A lid must close the open side of a bar clamp's housing and seat the far ends of its pins, 100,000 a year. In mm from the bar's centre line under the trigger pivot, x rearward, y toward the jaws and z from the bar's mid-plane, the housing's rim at z = 13 has corners (−43.5, −30), (34, −42.5), (57.5, −18.5), (45, 31) and (−32.5, 19.5), its arm runs on to (13, 71) and (−33, 49), and 3.5 mm screws stand at (−36.5, −25), (11, −21.5), (24.8, −35.2), (21, 23), (8, 61.4) and (−26, 38). A 10 mm pin at (0, 45), sharing 2.6 kN, ends at z = 14.5 and a 4 mm pin at (31, −28.5) at 14; the front wall's back, from (−33, −12) to (−28, 14), needs support, and two 25 mm wide plates resting at (2, −4) need keeping in line. So do two 20 mm wide brake plates at x = 33 to 39, a 24.2 mm spring round the bar at x = 10 to 24.5, a 6.5 mm spring at x = 38 to 49.5, centred on y = −6 and z = 6.4, and a 6 mm push pin in the trigger at (−0.5, 27), which ends at z = 8. The trigger reaches to z = 11, its head to 9.2 and its hub on the 10 mm pin to 5.5; the release lever on the 4 mm pin reaches to 10.

Everything on this lid lies along one pull, so it can be moulded in PA6-GF30 in a straight-pull tool. The skin is 3.5 mm thick.

The 10 mm pin stands in a boss that reaches to 5.8 mm from the mid-plane. This gives it a seat 8.9 mm deep, where the skin alone would give 1.7 mm.

Screws in clearance holes would let the lid shift under the pins' load. Each screw therefore passes through a tapered spigot, 3 mm long, that keys into the housing with 0.3 mm of play. The screw heads are sunk by only 1.5 mm, which leaves 2 mm of skin at the spigots' root.

A ledge 1.7 mm high stands 0.3 mm behind the front wall and catches its free edge when it is struck. Ribs on the inside give the plates their rest and keep them in line until the bar is in.

The part in CadQuery (millimetres):

```python
"""Cover. The trigger pivot is at x = 181 here, y is 0 on the bar's centre line, and the lid lies at negative z, where the brief counts z as positive."""

from math import radians, tan
import cadquery as cq

DRAFT = 1
RIB_DRAFT = 0.6
WALL = 3.5
SLIP, RUN, SIDE_PLAY, GUIDE_PLAY = 0.1, 0.2, 0.3, 0.4  # fits
HOUSING = [(137.5, -30, 3.5), (215, -42.5, 3.5), (238.5, -18.5, 3.5), (226, 31, 4), (148.5, 19.5, 3.5)]
HOUSING_Z = 16.5
ROOM_Z = HOUSING_Z - WALL
BRAKE_T = 3
PUSH_PIN, SEAT_PIN = (180.5, 27), (211, 23)  # so far off the bar's centre line that the plates lock at a friction of 0.09 (0.10 on the thinnest bar)
PIN_D = 6
REST_Y, REST_TILT = -4, 1  # the drive plates rest on the lower end of two ribs, part of the way to their bite
REST_X = PUSH_PIN[0] + PIN_D / 2 - (PUSH_PIN[1] - REST_Y) * tan(radians(REST_TILT))
BRAKE_SPRING_SEAT_X = 230.5
BRAKE_SPRING_Y = -6
BRAKE_SPRING_Z = 6.4
BRAKE_SPRING_OUTER = 6.5
TRIGGER_Z = 11
PIVOT = (181, 45)
PIVOT_D = 10
PIVOT_L = 26
PIVOT_Z = 11.5
PIVOT_BOSS_D = 16
HEAD_Z = 9.2
EYE_Z = 5.5
LEVER_Z = 10
LEVER_PIVOT = (212, -28.5)
LEVER_PIN_D = 4
LEVER_PIN_L = 28
REAR_RAIL_X = SEAT_PIN[0] + PIN_D / 2 + 2 * BRAKE_T + GUIDE_PLAY
WALL_BACK = [(147.9, -12), (153.4, 14)]
LEDGE = [(x + WALL, y) for x, y in WALL_BACK] + [(x + SIDE_PLAY, y) for x, y in reversed(WALL_BACK)]
PLATE_REST = [(179.5, REST_X - SLIP, REST_Y, 5.5), (179.5, 190.5, 3, 5.5)]  # the two legs of an L
PIN_KEEPER = (180.5, 185.5, 23, 39)  # on the cover; the body's skin keeps the push pin's other end
LEVER_BOSS_D = 8  # clears the handle's root
CRADLES, CRADLE_Z = [(198, 219, 6.8, 9), (198, 219, -9, -6.8)], 10.3
COVER_ARM, COVER_EDGE = [(150, 15), (226.5, 15), (194, 71, 5), (148, 49, 2.5)], 1.5
SCREWS = {(144.5, -25): 9, (192, -21.5): 9, (205.8, -35.2): 6.8, (202, 23): 9, (189, 61.4): 9, (155, 38): 9}  # spigot
SPIGOT_H = 3
SPIGOT_TAPER = 5
HEAD_SINK = 1.5
TAPPING_D = 3.5
TAPPING_HEAD_D = 6.6

RIB_GROWTH = ROOM_Z * tan(radians(RIB_DRAFT))  # ribs have their nominal size at the parting, z = 0


def strip(x0, x1, y0, y1):
    """A rectangular outline."""
    return [(x0, y0), (x1, y0), (x1, y1), (x0, y1)]


def outline(points, z):
    """The wire along an outline, with its corners rounded."""
    wire = cq.Wire.makePolygon([cq.Vector(p[0], p[1], z) for p in points], close=True)
    for x, y, r in (p for p in points if len(p) == 3):
        corner = min(wire.Vertices(), key=lambda v: (v.Center() - cq.Vector(x, y, z)).Length)
        wire = wire.fillet2D(r, [corner])
    return wire


def skin(points):
    """A plate of the cover's skin. It narrows outwards by the draft, and its outer edge is rounded."""
    return (
        cq.Workplane("XY")
        .newObject([outline(points, -ROOM_Z)])
        .toPending()
        .offset2D(-ROOM_Z * tan(radians(DRAFT)))
        .extrude(-WALL, taper=DRAFT)
        .faces("<Z")
        .edges()
        .fillet(COVER_EDGE)
    )


def rib(points, top):
    """A rib that stands on the skin of the cover."""
    return (
        cq.Workplane("XY", origin=(0, 0, -ROOM_Z))
        .polyline(points)
        .close()
        .offset2D(RIB_GROWTH, "intersection")
        .extrude(top + ROOM_Z, taper=RIB_DRAFT)
    )


def boss(centre, d, top):
    """A round boss that stands on the skin of the cover."""
    return (
        cq.Workplane("XY", origin=(*centre, -ROOM_Z))
        .circle(d / 2 + RIB_GROWTH)
        .extrude(top + ROOM_Z, taper=RIB_DRAFT)
    )


def spigot(centre, d):
    return cq.Workplane("XY", origin=(*centre, -ROOM_Z)).circle(d / 2).extrude(SPIGOT_H, taper=SPIGOT_TAPER)


cover = skin(HOUSING).union(skin(COVER_ARM))

# the pivots' bosses, the drive plates' rest, the cradles and a brake spring's keeper
cover = cover.union(boss(PIVOT, PIVOT_BOSS_D, -EYE_Z - SIDE_PLAY))
cover = cover.union(boss(LEVER_PIVOT, LEVER_BOSS_D, -LEVER_Z - SIDE_PLAY))
for sizes in PLATE_REST:
    cover = cover.union(rib(strip(*sizes), -TRIGGER_Z - SIDE_PLAY))
for sizes in CRADLES:
    cover = cover.union(rib(strip(*sizes), -CRADLE_Z))
spring_keeper = strip(REAR_RAIL_X + 2, BRAKE_SPRING_SEAT_X - SIDE_PLAY, BRAKE_SPRING_Y - 1, BRAKE_SPRING_Y + 1)
cover = cover.union(rib(spring_keeper, -(BRAKE_SPRING_Z + BRAKE_SPRING_OUTER / 2 + SIDE_PLAY)))

cover = cover.union(rib(strip(*PIN_KEEPER), -HEAD_Z - SIDE_PLAY))
for p, d in SCREWS.items():
    cover = cover.union(spigot(p, d))
cover = cover.union(rib(LEDGE, -TRIGGER_Z - SIDE_PLAY))

# Blind holes, half in the body and half in the cover.
pivot_depth = PIVOT_L + RUN - PIVOT_Z
cover = cover.cut(
    cq.Workplane("XY", origin=(*PIVOT, 0))
    .circle((PIVOT_D + SLIP) / 2 + pivot_depth * tan(radians(RIB_DRAFT)))
    .extrude(-pivot_depth, taper=RIB_DRAFT)
)
cover = cover.cut(
    cq.Workplane("XY", origin=(*LEVER_PIVOT, 0))
    .circle((LEVER_PIN_D + SLIP) / 2)
    .extrude(-LEVER_PIN_L / 2 - RUN)
)

# screw holes, sunk from the outside; y is mirrored on this plane
outside = cq.Workplane(cq.Plane(origin=(0, 0, -HOUSING_Z), xDir=(1, 0, 0), normal=(0, 0, -1)))
cover = (
    cover.copyWorkplane(outside)
    .pushPoints([(x, -y) for x, y in SCREWS])
    .cboreHole(TAPPING_D + SIDE_PLAY, TAPPING_HEAD_D + 2 * RUN, HEAD_SINK)
)

result = cover
```
